Cover for the top of a round robot pedestal, 30 a year, indoors, white. It closes the space between a fixed drum and a turning waist.

Heights count from the seam, which is both the drum's upper edge and the top of a metal deck; the datum is the common axis. The drum is 270 outside and 264 inside. The deck has M3 threads at radius 64, in front, behind and at both sides. Screw heads 9.4 across and 2.2 high lie on it at (±60, ±60). Within the waist, stop pins sweep out to radius 52.6. Above, a waist disc of radius 118 turns with its underside 12.5 up; the tips of its four screws, at radius 61, turn with it and come down to 12. The gap under this disc must stay below 4 mm, so that no finger enters. There is no working load beyond a resting hand.

The finger gap decides the height: with its top 10 mm above the seam, the cover leaves 2.5 mm under the disc and 2 mm under its screw tips. The bore is 112 mm across and clears the stop pins by 3.4 mm; the disc hides it.

A ring with a lip, bosses and a rounded edge would need a mould in most other plastic processes, and 30 a year don't pay for one. It is printed in nylon powder, sanded and painted. The skin is 2 mm thick and the outer edge has a radius of 10.

A lip 2 mm thick reaches 6 mm into the drum with 0.6 of play, so it also centres the drum's upper edge. Four 11 mm bosses stand on the deck. Their screws seat 2.5 mm above it, so the heads sink well below the surface.

CAD program (FreeCAD, mm):

```python
"""Pedestal top. The seam with the drum is z = 0; a lip centres it in the drum, and four bosses stand on the deck."""

import math
import FreeCAD as App
import Part
from FreeCAD import Vector

CLEAR = {2: 2.4, 2.5: 2.9, 3: 3.4}  # clearance holes by screw size, ISO 273 medium
WALL, PLAY = 2, 0.6  # printed walls, and the gap where a printed piece meets a cut, rolled or printed one
DRUM_R = 135
DRUM_WALL = 3
TOP_EDGE_R = 10
TOP_BORE_R = 56
TOP_SCREW_R = 64
TOP_SCREW_SEAT = 2.5


def circle_of(pcd, start=45):
    return [(pcd / 2 * math.cos(math.radians(start + 90 * k)), pcd / 2 * math.sin(math.radians(start + 90 * k))) for k in range(4)]


def polyline(*points):
    return Part.makePolygon([Vector(r, 0, z) for r, z in points]).Edges


def corner_arc(r, z, radius):
    """Quarter circle about (r, z), from straight out to straight up."""
    d = radius * math.sqrt(0.5)
    return Part.Arc(Vector(r + radius, 0, z), Vector(r + d, 0, z + d), Vector(r, 0, z + radius)).toShape()


TOP_HOLES = circle_of(2 * TOP_SCREW_R, 0)

lip = DRUM_R - DRUM_WALL - PLAY
edges = polyline((TOP_BORE_R, TOP_EDGE_R - WALL), (TOP_BORE_R, TOP_EDGE_R), (DRUM_R - TOP_EDGE_R, TOP_EDGE_R))
edges.append(corner_arc(DRUM_R - TOP_EDGE_R, 0, TOP_EDGE_R))
edges += polyline((DRUM_R, 0), (lip, 0), (lip, -5), (lip - 1, -6), (lip - WALL, -6), (lip - WALL, 3))
edges.append(corner_arc(lip - WALL - 5, 3, 5))
edges += polyline((lip - WALL - 5, TOP_EDGE_R - WALL), (TOP_BORE_R, TOP_EDGE_R - WALL))
profile = Part.Face(Part.Wire(edges))
top = profile.revolve(Vector(0, 0, 0), Vector(0, 0, 1), 360)

bosses = [Part.makeCylinder(5.5, TOP_EDGE_R - 1, Vector(x, y, 0)) for x, y in TOP_HOLES]
top = top.fuse(bosses).removeSplitter()

for x, y in TOP_HOLES:
    top = top.cut(Part.makeCylinder(CLEAR[3] / 2, TOP_EDGE_R + 2, Vector(x, y, -1)))
    top = top.cut(Part.makeCylinder(3.5, TOP_EDGE_R - TOP_SCREW_SEAT + 1, Vector(x, y, TOP_SCREW_SEAT)))

result = top
Part.show(result)
```
